This part hangs an underwater thruster from a boat's flat plate and shelters its cable. The datum is the top of the thruster's mounting pad, with x measured aft from the nozzle's front lip. The pad has four M3 threads at x = 31 ± 9.5, y = ± 9.5 mm. The plate may lie up to 15 mm above it. Its M5 rivet nuts are at x = -72 and 82 on the centreline, with heads 10 mm wide standing 1 mm down. The thruster's axis is 53 mm below the datum and pushes with 45 N. Its pointed nose runs from x = -5, where it is 41 mm across, to -46. A 6 mm cable runs forward inside the nose, 12.5 mm above the axis. From x = -19 it may bend to 18 mm radius, and it rises out through a slot in the nose's top. It must pass a 27 mm hole in the plate at x = -37 through an M12 gland with an 8 mm stem and a nut 17 mm across flats, 5 mm high. River water; 80 a year.

A cable loose in the stream would catch weed, so the bracket grows a hollow pylon round it. The curved 7 mm passage, bent at 18 mm radius, cannot be drilled; printing in PA12 makes it in one piece.

The top is an oval plate, 186 x 44 x 10 mm. With the thrust line 63 mm below its upper face, the moment is 45 x 0.063 = 2.8 N m. The M5 screws are 154 mm apart, so each sees only about 18 N from it. Shallow recesses clear the rivet nuts' heads, so the plate lies flat. The M3 screws are countersunk from above for the same reason.

The pylon is an ellipse, 44 x 18 mm at the root and narrower below, and is cut to clear the nose by 1 mm. The gland enters from above. Its nut slides in from the side through a slot that keeps it from turning, since no spanner reaches it. Two pockets in the plate leave a 3 mm floor.

The part in CadQuery (millimetres):

```python
"""Thruster bracket. x runs aft from the nozzle's front lip; z = 0 lies on the nozzle's pad. The lead runs up inside its pylon to a gland, which takes any pull."""

from math import sqrt
import cadquery as cq

CLEAR = {3: 3.4, 4: 4.5, 5: 5.5, 6: 6.6}
LEAD_D = 6
NOZZLE_PAD = 53
PAD_HOLES = 19
PAD_Z = 31
HUB_D = 41
HUB_Z = (-5, 6.5)
NOSE_TIP = -46
LEAD_Y = 12.5
LEAD_BEND = 3 * LEAD_D
POTTING_MOUTH = -19
LEAD_Z = POTTING_MOUTH - LEAD_BEND
PYLON = [(0, LEAD_Z, 44, 18), (-46, -31, 30, 13)]  # it covers the lead from the nose up to the gland: height, middle, chord and thickness at root and foot
GLAND_D = 12
GLAND_STEM = 8
GLAND_NUT = (17, 5)
MOUNT_SCREWS, MOUNT_W, MOUNT_T = (-72, 82), 44, 10


def countersunk(seats, d):
    """Seat and hole for an ISO 10642 screw."""
    return seats.cskHole(CLEAR[d], 2 * 1.12 * d, 90)


NUT_HEAD = (10, 1)
GLAND_NUT_Z = MOUNT_T - GLAND_STEM + 0.5


def ogive(z0, z1, r):
    """Half the section of a streamlined cone from its base at z0 to its tip at z1."""
    return (
        cq.Workplane("XZ", origin=(0, 0, -NOZZLE_PAD))
        .moveTo(z1, 0)
        .lineTo(z0, 0)
        .lineTo(z0, -r)
        .spline([(z1, 0)], tangents=[(z1 - z0, 0), ((z1 - z0) / 2, 3 * r)], includeCurrent=True)
        .close()
    )


(x0, x1), low = MOUNT_SCREWS, LEAD_Y - NOZZLE_PAD
(root_z, root_x, root_chord, root_thick), (foot_z, foot_x, foot_chord, foot_thick) = PYLON

pylon = (
    cq.Workplane("XY", origin=(root_x, 0, root_z))
    .ellipse(root_chord / 2, root_thick / 2)
    .workplane(offset=foot_z - root_z)
    .center(foot_x - root_x, 0)
    .ellipse(foot_chord / 2, foot_thick / 2)
    .loft()
)
hub = ogive(HUB_Z[0], NOSE_TIP - 1, HUB_D / 2 + 1).revolve(360, (0, 0), (1, 0))
plate = (
    cq.Workplane("XY", origin=((x0 + x1) / 2, 0, 0))
    .ellipse((x1 - x0) / 2 + 16, MOUNT_W / 2)
    .extrude(MOUNT_T)
)

lead_path = (
    cq.Workplane("XZ")
    .moveTo(LEAD_Z, MOUNT_T)
    .lineTo(LEAD_Z, low + LEAD_BEND)
    .tangentArcPoint((LEAD_Z + LEAD_BEND, low), relative=False)
    .lineTo(0, low)
)
lead = cq.Workplane("XY", origin=(LEAD_Z, 0, MOUNT_T)).circle(LEAD_D / 2 + 0.5).sweep(lead_path)

half, tip = GLAND_NUT[0] / 2 + 0.2, (GLAND_NUT[0] + 0.4) / sqrt(3)
nut_slot = (
    cq.Workplane("XY", origin=(LEAD_Z, 0, GLAND_NUT_Z + GLAND_NUT[1]))
    .polyline([(0, -tip), (half, -tip / 2), (half, MOUNT_W), (-half, MOUNT_W), (-half, -tip / 2)])
    .close()
    .extrude(-(GLAND_NUT[1] + 0.5))
)
pockets = (
    cq.Workplane("XY", origin=(0, 0, 3))
    .pushPoints([(-2, 0), (60, 0)])
    .rect(24, 18)
    .extrude(MOUNT_T - 3)
    .edges("|Z")
    .fillet(4)
)

top = cq.Workplane("XY", origin=(0, 0, MOUNT_T))
pad = cq.Workplane("XY", origin=(PAD_Z, 0, MOUNT_T))

bracket = (
    pylon.cut(hub)
    .union(plate)
    .cut(lead)
    .copyWorkplane(top)
    .pushPoints([(LEAD_Z, 0)])
    .hole(GLAND_D + 0.4, GLAND_STEM + 0.5)
    .cut(nut_slot)
)
bracket = countersunk(bracket.copyWorkplane(pad).rarray(PAD_HOLES, PAD_HOLES, 2, 2), 3)
bracket = (
    bracket.cut(pockets)
    .copyWorkplane(top)
    .pushPoints([(x0, 0), (x1, 0)])
    .cboreHole(CLEAR[5], NUT_HEAD[0] + 0.6, NUT_HEAD[1])
)

result = bracket
```
